Air and dirt must get from the suction mouth of a robot vacuum cleaner up to its removable dust bin, at 500 Pa below the room's pressure and without corners where fluff collects. The datum is the centre of the mouth's opening, 72 mm wide and 16 long, in a flat chassis roof; the bin's inlet, 68 wide and 14 high, stands upright 48 behind it with its centre 26.6 above the roof, and carries a soft foam seal, 78 x 24 outside and 4 thick, that needs 1.4 of squeeze and then presses forward with about 10 N. ST2.9 screws can go into the roof 44 to each side and 0.5 behind the datum, and a circuit board hangs 33.5 above the roof from 13.5 behind the datum forward. The annual quantity is 30,000.

The two openings lie on a line that rises by about 30 degrees, so a straight tube joins them, with no bend for fluff to settle in. ABS is enough for 500 Pa, with 2 mm walls.

The bore is about 72 x 15 mm at the bottom and tapers by 1 degree a side to about 70 x 13. The section stays close to the mouth's, so the air keeps its speed. The taper also lets one core form the whole bore when the mould opens along the tube. The upper end is cut upright and forms a flat rim for the seal.

Where the sloping bore meets the roof it is 30 mm long, over a mouth of 16. Ahead of the mouth the bore alone would leave a sharp corner, 8 mm deep and 4.5 high, out of the air's way, where fluff would collect. An ABS wedge, 72 mm wide, 8 long and 4.4 high, its sloping face rounded to 3 mm along both side edges as the bore's corners are, is therefore glued into that corner level with the flange's underside, with its thick end at the mouth's front edge. It is moulded on its own, because the bore's core leaves the mould through that corner; the program draws duct, wedge and glue as one solid. The 6 mm of roof that show behind the mouth meet the bore at a blunt angle and can stay.

A flange, 97 x 44 mm, sits on the roof. The seal pushes the top forward with 10 N x 26.6 mm; the flange reaches some 23 mm ahead of the screws, so they see only about 12 N together. The screw holes run parallel to the tube, as short slots, and need no slide in the mould.

The part in CadQuery (millimetres):

```python
"""Duct. A straight, tapered tube from the nozzle up to the bin's inlet.

x points right, y forward, z up; the centre of the mouth's opening in the roof, the datum, lies at (0, 47.5, 23).
"""

import math
import cadquery as cq

WALL = 3
THIN = 2
CLEAR = 3.3
HEIGHT = 80
Z_NOZZLE_ROOF = 20
DUCT_Y, DUCT_SLOPE, DUCT_BORE, DUCT_END, DUCT_FLANGE, DUCT_SCREW = 48, 30, (73, 16), 2.1, (48.5, 22), (44, 47)
Z_DUCT = Z_NOZZLE_ROOF + WALL
MOUTH_FRONT = 55.5  # front edge of the mouth's opening in the roof


def polar(r, degrees, at=(0, 0)):
    return at[0] + r * math.cos(math.radians(degrees)), at[1] + r * math.sin(math.radians(degrees))


def centred(w, h, r):
    return cq.Sketch().rect(w, h).vertices().fillet(r)


DUCT_AXIS = cq.Plane(origin=(0, DUCT_Y, Z_DUCT), xDir=(1, 0, 0), normal=(0, *polar(1, 180 - DUCT_SLOPE)))


def duct_tube(by):
    return (
        cq.Workplane(DUCT_AXIS)
        .workplane(offset=-25)
        .placeSketch(centred(DUCT_BORE[0] + 2 * by, DUCT_BORE[1] + 2 * by, 3 + by))
        .extrude(95, taper=1)
    )


def duct_slot():
    """The screws' holes run along the tube, so that the mould needs no slide."""
    run = THIN / math.tan(math.radians(DUCT_SLOPE))
    x, y = DUCT_SCREW
    bottom, top = (centred(CLEAR + 2 * by, CLEAR + run + 2 * by, 1 + by) for by in (0.15, 0.01))
    return (
        cq.Workplane("XY", origin=(x, y + run / 2, Z_DUCT))
        .placeSketch(bottom, top.moved(cq.Location(cq.Vector(0, -run, THIN))))
        .loft(ruled=True)
    )


w, d = DUCT_FLANGE
flange = cq.Workplane("XY", origin=(0, DUCT_Y, Z_DUCT)).rect(2 * w, 2 * d).extrude(THIN, taper=3)
room = cq.Workplane("XY", origin=(0, DUCT_END, Z_DUCT)).box(
    120, 80 - DUCT_END, HEIGHT - Z_DUCT, centered=(True, False, False)
)
# Ahead of the mouth the bore's corner stays full: a wedge, moulded on its own, is glued in there
wedge_room = cq.Workplane("XY", origin=(0, MOUTH_FRONT, 0)).box(
    120, 80 - MOUTH_FRONT, HEIGHT, centered=(True, False, False)
)
slot = duct_slot()

result = (
    duct_tube(THIN)
    .union(flange)
    .intersect(room)
    .cut(duct_tube(0).cut(wedge_room))
    .cut(slot)
    .cut(slot.mirror("YZ"))
)
```
